- Job: one of ten feet on a camera plate. The camera's painted or bare metal base is drawn down on them and must neither slip nor get scratched.
- Seat: a flat-floored recess with round ends, 20.4 × 10.4 mm and 0.8 mm deep, in anodised aluminium. Datum: the recess floor.
- The camera's base must rest 1.3 to 1.8 mm above the datum before tightening.
- Worst load: 860 N of squeeze, if two pads take the whole pull of a screw and the tipping load of a camera held sideways, with 100 N sideways in any direction.
- Outdoors: rain, salt spray, skin oil, −20 to +40 °C.
- It must stay in its recess when the camera is off.
- Quantity: 100,000 a year.

Grip on metal without scratches points to rubber, and NBR stands skin oil as well as rain. The pad is an oval of 20 x 10 mm, 0.2 mm smaller than its recess all round. At 1.5 mm thick it stands 0.7 mm above the rim. Its flat back is glued down, and the recess wall backs up the glue against the 100 N.

Two sets of V grooves cross at right angles, each at 45 degrees to the pad's length, so there are edges against a push from any side. They are 0.6 mm wide at a pitch of 1.5 mm and only 0.35 mm deep, which leaves 1.15 mm of rubber beneath.

At 100,000 a year, a compression mould with many cavities pays. It forms the tread directly; die-cutting from plain sheet would not. The sloping groove sides let the pad release.

The part in CadQuery (millimetres):

```python
"""Pad."""

import cadquery as cq

PAD_L, PAD_W, PAD_T = 20, 10, 1.5
TREAD_PITCH, TREAD_W, TREAD_DEPTH, TREAD_ANGLE, TREAD_GROOVES = 1.5, 0.6, 0.35, 45, 12

pad = cq.Workplane("XY").slot2D(PAD_L, PAD_W).extrude(PAD_T)

# Diamond tread: two crossing sets of V grooves
groove = (
    cq.Workplane("XZ")
    .polyline([(-TREAD_W / 2, 0), (0, -TREAD_DEPTH), (TREAD_W / 2, 0)])
    .close()
    .extrude(PAD_L, both=True)
)
grooves = (
    cq.Workplane("XY", origin=(0, 0, PAD_T))
    .rarray(TREAD_PITCH, 1, TREAD_GROOVES, 1)
    .eachpoint(lambda loc: groove.val().moved(loc))
)
for angle in (TREAD_ANGLE, -TREAD_ANGLE):
    pad = pad.cut(grooves.rotate((0, 0, 0), (0, 0, 1), angle))

result = pad
```
